A motor's front bearing must not shift when the shaft is pushed inward. This part holds its outer ring in the end shield. Datum: the bearing's rear face, on the shaft's axis.
- Outer ring: 62 outside, 51.4 inside at its face. It stands 0.15 proud of the shield's hub, which is 69 across.
- Bearing seal and inner ring must stay untouched. A 36 mm shaft collar turns in the middle.
- Shield: three M4 threads on a 77 circle, 120° apart, one at the top, in bosses beside the hub and level with its face.
- Behind the bearing face 5.5 mm is free, screw heads included.
- Push along the shaft: 98 N.
- Inside a closed motor at up to 100 °C.
- 20,000 a year.

A flat plate is enough: 98 N shared by three screws is 33 N each. I stamp it from 2 mm galvanised strip, which needs no later coating, and tumble off the burrs. With 3.1 mm pan heads on top it takes 5.1 mm of the 5.5 mm.

The bore is 54 mm. The plate laps the outer ring by 4 mm all round and stays 1.3 mm outside the ring's inner edge, so it can't touch the seal. Since the ring stands proud of the hub, the screws pull the plate onto the bearing first and clamp it without play.

A full disc out to the screws would cost more strip. The body is 72 mm across, with three rounded ears of 5.5 mm radius for the 4.5 mm screw holes, blended in with 3 mm radii.

The model, in FreeCAD:

```python
"""Bearing retainer."""

import FreeCAD as App
import Part
from FreeCAD import Vector
from math import acos, cos, degrees, radians, sin

CLEARANCE = {2.5: 2.9, 3: 3.4, 4: 4.5, 6: 6.6}  # ISO 273 medium
RETAINER_CIRCLE = 77
RETAINER_ANGLE = 90
RETAINER_D = 72
RETAINER_BORE = 54
RETAINER_T = 2
RETAINER_EAR = 11
RETAINER_FILLET = 3


def polar(r, angle):
    return Vector(r * cos(radians(angle)), r * sin(radians(angle)), 0)


def circle_of(r, count, start=0):
    return [polar(r, start + 360 * k / count) for k in range(count)]


def fillet_arc(centre, start, end):
    middle = (start - centre) + (end - centre)
    middle.normalize()
    return Part.Arc(start, centre + middle * RETAINER_FILLET, end).toShape()


RETAINER_SCREWS = circle_of(RETAINER_CIRCLE / 2, 3, RETAINER_ANGLE)

disc_r = RETAINER_D / 2
ear_r = RETAINER_EAR / 2
screw_r = RETAINER_CIRCLE / 2

# Fillet centres lie one fillet radius outside both the disc and the ear
to_disc = disc_r + RETAINER_FILLET
to_ear = ear_r + RETAINER_FILLET
spread = degrees(acos((to_disc**2 + screw_r**2 - to_ear**2) / (2 * to_disc * screw_r)))

edges = []
for k, screw in enumerate(RETAINER_SCREWS):
    angle = RETAINER_ANGLE + 120 * k
    c1 = polar(to_disc, angle - spread)
    c2 = polar(to_disc, angle + spread)
    ear_start = screw + (c1 - screw) * (ear_r / to_ear)
    ear_end = screw + (c2 - screw) * (ear_r / to_ear)
    disc_start = polar(disc_r, angle + spread)
    edges += [
        fillet_arc(c1, polar(disc_r, angle - spread), ear_start),
        Part.Arc(ear_start, polar(screw_r + ear_r, angle), ear_end).toShape(),
        fillet_arc(c2, ear_end, disc_start),
        Part.Arc(disc_start, polar(disc_r, angle + 60), polar(disc_r, angle + 120 - spread)).toShape(),
    ]

plan = Part.Face(Part.Wire(edges))
retainer = plan.extrude(Vector(0, 0, RETAINER_T))

retainer = retainer.cut(Part.makeCylinder(RETAINER_BORE / 2, RETAINER_T + 2, Vector(0, 0, -1)))
for screw in RETAINER_SCREWS:
    retainer = retainer.cut(
        Part.makeCylinder(CLEARANCE[4] / 2, RETAINER_T + 2, screw - Vector(0, 0, 1))
    )

result = retainer
Part.show(result)
```
